A racing quadcopter's camera hangs between two front posts. Seen from the front, this piece joins its right side to the right-hand post; it should soften crash shocks.

Datum: the post's axis at its lower end.
- Post: 5 mm across and 30 mm long between two plates, with 0.3 mm chamfers. The piece goes on by hand before the upper plate.
- The camera's flat side lies 4.25 mm from the axis, toward the craft's middle.
- Its pivot hole, M2 and 3.6 mm deep, is 5.1 mm ahead of the axis and 15 mm up.
- Screw: M2 x 6 cap head, 3.8 mm across and 2 mm high, with a nylon thread lock patch.
- The 9 g camera must turn by hand through 45 degrees, and stay where it is set in flight.
- It must not slide along the post.
- One per craft, 1,000 a year.

Friction has to hold the tilt, and a soft face does that well: the screw draws the TPU against the camera's side, and a hand can still turn it. The same softness takes the shocks.

The mount fills the whole 30 mm between the plates, so it can't slide. Its wall round the post is 1.4 mm. The bore grips the 5 mm post only over the middle 9.9 mm: it is 4.95 mm wide over 6 mm of that, and opens to 5.25 mm at both ends. It therefore slides on by hand, and the mould's core pins can draw out both ways.

The screw's head sits in a 3.9 mm recess, which leaves 3.15 mm of TPU under it and 2.85 mm of thread in the camera, short of the hole's bottom. Between recess and bore the wall is only 0.7 mm, the price of a pivot so close to the post. The nose's lower front corner is cut away at a slant.

The part in CadQuery (millimetres):

```python
"""Camera mount right. Sleeved on a standoff, which is its z axis; the camera lies on its -x side, and draws out forward once its screws are out."""

import math
import cadquery as cq

POST_X = 14.3
POST_D, POST_L = 5, 30
CAMERA_W = 20.1
PIVOT_AHEAD, PIVOT_CLEAR, PIVOT_SINK_D, PIVOT_SEAT = 5.1, 2.2, 3.9, 1.1
MOUNT_R, MOUNT_NOSE, MOUNT_FACE, MOUNT_FOOT, MOUNT_CHIN = 3.9, 8, 4.5, 5.2, 7
MOUNT_IN = POST_X - CAMERA_W / 2
MOUNT_L = POST_L
MOUNT_BORE, MOUNT_LAND, MOUNT_MOUTH = POST_D - 0.05, 6, POST_D + 0.25  # it stretches over the standoff at its middle only, and slides by hand


def tangents(arcs):
    """For each arc of an outline: where it starts, its middle, and where it ends."""
    normals = []
    for (x0, y0, r0), (x1, y1, r1) in zip(arcs, arcs[1:] + arcs[:1]):
        normals.append(math.atan2(y1 - y0, x1 - x0) - math.acos((r0 - r1) / math.hypot(x1 - x0, y1 - y0)))
    spans = []
    for (x, y, r), start, end in zip(arcs, normals[-1:] + normals, normals):
        turn = (end - start) % math.tau
        spans.append([(x + r * math.cos(start + f * turn), y + r * math.sin(start + f * turn)) for f in (0, 0.5, 1)])
    return spans


def outline(arcs):
    spans = tangents(arcs)
    sketch = cq.Workplane("XY").moveTo(*spans[-1][2])
    for start, middle, end in spans:
        sketch = sketch.lineTo(*start).threePointArc(middle, end)
    return sketch.close()


def turned(profile):
    """The solid of a half section, given as (radius, height) corners."""
    return cq.Workplane("XZ").polyline(profile).close().revolve(360, (0, 0), (0, 1))


def mount_bore():
    land, mouth, lead = MOUNT_BORE / 2, MOUNT_MOUTH / 2, 0.4
    lower = [(0, 0), (mouth + lead, 0), (mouth, lead), (land, (MOUNT_L - MOUNT_LAND) / 2)]
    return turned(lower + [(r, MOUNT_L - z) for r, z in lower[::-1]])


mount = outline([
    (0.5 - MOUNT_IN, 0.5 - MOUNT_NOSE, 0.5),
    (MOUNT_FACE - MOUNT_IN - 0.7, 1 - MOUNT_NOSE, 1),
    (0, 0, MOUNT_R),
    (2 - MOUNT_IN, MOUNT_R - 2, 2),
]).extrude(MOUNT_L)

chin = (
    cq.Workplane("YZ")
    .polyline([(-MOUNT_NOSE, 0), (-MOUNT_FOOT, 0), (-MOUNT_NOSE, MOUNT_CHIN)])
    .close()
    .extrude(2 * MOUNT_R, both=True)
)

pivot = cq.Workplane("YZ", origin=(-PIVOT_SEAT, -PIVOT_AHEAD, POST_L / 2))
sink = pivot.circle(PIVOT_SINK_D / 2).extrude(2 * MOUNT_R)
clearance = pivot.circle(PIVOT_CLEAR / 2).extrude(-MOUNT_IN)

result = mount.cut(chin).cut(mount_bore()).cut(sink).cut(clearance)
```
